This part closes one end of a malt mill's housing and carries one end of both rollers. The same piece serves front and rear. Datum: middle of the underside, seen from the drive end.

- **Fixed roller:** flanged bush, 17 mm outside, 11 mm of it in the plate, axis 18.5 right and 35 up.
- **Adjustable roller:** an eccentric turns in the plate, axis 17.6 left and 35 up. Its spigot is 29.96 mm across and 15 mm long, under a 35 mm head.
- **Eccentric's lock:** an M8 x 20 set screw from the left. It bears 14 mm from the eccentric's axis, in a groove halfway along the spigot.
- **Side walls:** 15 mm thick, 80 mm high, M8 threads at 46 left and right, 10 and 70 up.
- **Hopper rod:** 6 mm, on the middle line, 70 up.

Malt pushes the two axes apart with 1,000 N per plate. Dry and dusty. 2,000 a year.

Stock 80 x 15 mm bar in aluminium 6061-T6 already has the side walls' height and the spigot's length. It is sawn, milled to 107 mm, so that it ends flush with the walls, then bored and tapped.

Stress is no issue: beside the 30 mm seat, 50 x 15 mm remains, so 1,000 N gives 1.3 MPa. Between the two seats there is 12.6 mm of metal. The 15 mm thickness also leaves 3.5 mm on either side of the set screw's M8 thread.

That thread breaks into the eccentric's seat, so it is made first and both seats are finished afterwards, in one set-up that fixes their spacing. The seats are chamfered 0.6 mm on both faces, because the plate is used either way round. The wall screws get 8.4 mm holes, close enough to limit how far the plates can shift, and the rod gets 6.6 mm.

The part in CadQuery (millimetres):

```python
"""End plate."""

import cadquery as cq

M6, M8 = 6, 8
CLEAR = {M6: 6.6, M8: 8.4}  # the M8 holes are of the close series of ISO 273, and line up the end plates
BUSH_OD = 17
MOUTH = 0.6
BAR_T, BAR_H = 15, 80
HOUSING_W = 107
WALL_X = (HOUSING_W - BAR_T) / 2
SCREW_HEIGHTS = (10, 70)
AXIS_H, ROD_H = 35, 70
IDLE_X, SEAT_X = 18.5, -17.6
SEAT_D = 30
SIDES = (-1, 1)
HOUSING_SCREWS = [(s * WALL_X, h) for s in SIDES for h in SCREW_HEIGHTS]


plate = (
    cq.Workplane("XY")
    .box(HOUSING_W, BAR_H, BAR_T, centered=(True, False, True))
    .faces(">Z")
    .workplane(origin=(0, 0, 0))
    .pushPoints([(SEAT_X, AXIS_H)])
    .hole(SEAT_D)
    .pushPoints([(IDLE_X, AXIS_H)])
    .hole(BUSH_OD)
    .edges("%CIRCLE")
    .chamfer(MOUTH)
    .pushPoints([(0, ROD_H)])
    .hole(CLEAR[M6])
    .pushPoints(HOUSING_SCREWS)
    .hole(CLEAR[M8])
)

set_screw = (
    cq.Workplane("YZ", origin=(SEAT_X, AXIS_H, 0))
    .circle(M8 / 2)
    .extrude(-HOUSING_W / 2)
)

result = plate.cut(set_screw)
```
